Fingers change gear on a drill's oil-filled gearbox by half a turn of this part. It sits in a 25 mm hole through a 6.3 mm wall, against a flat outer seat 44 mm across; take that seat and the hole's axis as datum. Inside, from 10 to 15 mm behind the seat, a fork with a 4.3 mm cross slot has to travel 17 mm in a straight line square to the axis, and stay put at both ends against the gears' thrust. The seat has two dimples, opposite each other on a radius of 15.5 mm, on a line 25° off the fork's travel, clockwise as seen from outside, for a 4 x 5 mm ball plunger. No oil may leak out. Each machine has two, so 4,000 a year are needed.

A crank pin 8.5 mm off the axis gives the 17 mm in half a turn. At both ends it stands on dead centre, so the fork's thrust can't turn the knob, and the plunger only has to keep it there.

At 4,000 a year I die-cast it in zinc: the grip bar and the marks for low and high gear come from the die. The cap is 40 mm across, and a bar 11 mm wide rises to 9.5 mm for the fingers. The stem is cored out from behind to keep the walls even, with a column left for the pin, a 4 mm dowel pressed in by 8 mm.

The stem is then turned to 24.92 mm. Its O-ring groove, 22.6 mm at the floor, squeezes a 1.5 mm cord by 20%. A second groove, just inside the wall, takes a retaining ring. About 2 mm of metal remains under the O-ring, but only 0.8 mm where the pin's hole passes its groove. That is the knob's thinnest spot, and the pressed-in pin strains it.

CAD program (CadQuery, mm):

```python
"""Selector knob."""

import math
import cadquery as cq

Z = cq.Vector(0, 0, 1)
RUN = 0.04  # off a shaft that runs or slides
TIGHT = 0.03  # off the seat of a bought seal, needle cup, key or pin
DRAFT = 1
DIE_STOCK = 0.5  # on the machined faces of the die casting
KNOB_D = 40
KNOB_STEM = 25
KNOB_SLANT = 25
KNOB_WALL, KNOB_H, DETENT_R = 6.3, 9.5, 15.5
SHIFT = 17  # more than the widths of both gears, so that one pair is free before the other meshes
DETENT_D = 4
DETENT_L = 5
BAR = cq.Vector(math.cos(math.radians(KNOB_SLANT)), -math.sin(math.radians(KNOB_SLANT)), 0)
DETENT_AT = BAR * -DETENT_R
SHIFT_PIN_D = 4
SHIFT_PIN_SUNK = 8
STEM_L = KNOB_WALL + 3
KNOB_CLIP_Z = -KNOB_WALL - 1.45
KNOB_SEAL_GROOVE = (22.6, -4, 2)
SHAFT_CLIP = {25: (23.9, 1.2, 3, 4.4), 28: (26.6, 1.5, 3.2, 4.7), 30: (28.6, 1.5, 3.5, 5), 32: (30.3, 1.5, 3.6, 5.2)}  # DIN 471: groove, thickness, width, lug


def post(d, at, length):
    """A cylinder that starts at a point."""
    return cq.Workplane("XY", origin=at).circle(d / 2).extrude(length)


def boss(d, at, length, way=Z, draft=DRAFT):
    """A drafted cylinder, d across where it starts."""
    end = d / 2 - length * math.tan(math.radians(draft))
    return cq.Workplane(obj=cq.Solid.makeCone(d / 2, end, length, cq.Vector(at), way))


def turned(*profile):
    """A closed profile of (diameter, z), turned about z."""
    points = [(d / 2, z) for d, z in profile]
    return cq.Workplane("XZ").polyline(points).close().revolve(360, (0, 0), (0, 1))


def groove(floor, rim, z, width):
    return turned((floor, z), (rim, z), (rim, z + width), (floor, z + width))


def clip_groove(d, z):
    """For a DIN 471 ring that lies on z; its 0.1 of play is on the unloaded side."""
    floor, thick = SHAFT_CLIP[d][:2]
    return groove(floor, d + 1, z, thick + 0.1)


def knob_casting():
    pockets = (  # under the bar
        cq.Workplane("XY")
        .transformed(rotate=(0, 0, -KNOB_SLANT))
        .moveTo((-5 + 0.8) / 2, 0)
        .slot2D(5 + 0.8 + 7, 7)
        .pushPoints([(7, -1.9), (DETENT_R, 0)])
        .circle(1.7)
        .extrude(KNOB_H - 2.5, taper=3)
        .edges(">Z")
        .fillet(0.5)
    )
    hollow = (
        boss(KNOB_STEM - 6, (0, 0, -STEM_L), STEM_L + 0.5, draft=2)
        .cut(boss(SHIFT_PIN_D + 3.5, (SHIFT / 2, 0, 0.5), STEM_L + 0.5, -Z, 2))
        .union(pockets)
        .union(boss(DETENT_D - 0.5, DETENT_AT, DETENT_L, draft=2))
        .union(boss(SHIFT_PIN_D - 0.3, (SHIFT / 2, 0, -STEM_L), STEM_L + 1))
    )
    bar = (
        cq.Workplane("XY", origin=(0, 0, 1))
        .slot2D(KNOB_D - 1, 11, -KNOB_SLANT)
        .extrude(KNOB_H - 1, taper=6)
        .faces(">Z")
        .edges()
        .fillet(1)
    )
    knob = (
        turned((0, 0), (KNOB_D, 0), (KNOB_D - 0.2, 3), (0, 3))
        .edges(">Z")
        .fillet(1.5)
        .union(boss(KNOB_STEM + 2 * DIE_STOCK, (0, 0, 0), STEM_L, -Z))
        .union(bar)
    )
    for along in (-15, 15, 11):  # one dot for the low gear, two for the high one
        knob = knob.cut(boss(2, BAR * along + Z * KNOB_H, 0.4, -Z, 30))
    return knob.cut(hollow)


def knob_stem():
    return (KNOB_STEM - 1, -STEM_L), (KNOB_STEM - 2 * RUN, 0.5 - STEM_L), (KNOB_STEM - 2 * RUN, 0)


floor, seal_z, seal_w = KNOB_SEAL_GROOVE
result = (
    knob_casting()
    .cut(turned(*knob_stem(), (KNOB_D, 0), (KNOB_D, -STEM_L)))
    .cut(clip_groove(KNOB_STEM, KNOB_CLIP_Z))
    .cut(groove(floor, KNOB_STEM + 1, seal_z, seal_w))
    .cut(post(SHIFT_PIN_D - TIGHT, (SHIFT / 2, 0, -STEM_L), SHIFT_PIN_SUNK))
    .cut(post(DETENT_D - TIGHT, DETENT_AT, DETENT_L))
)
```
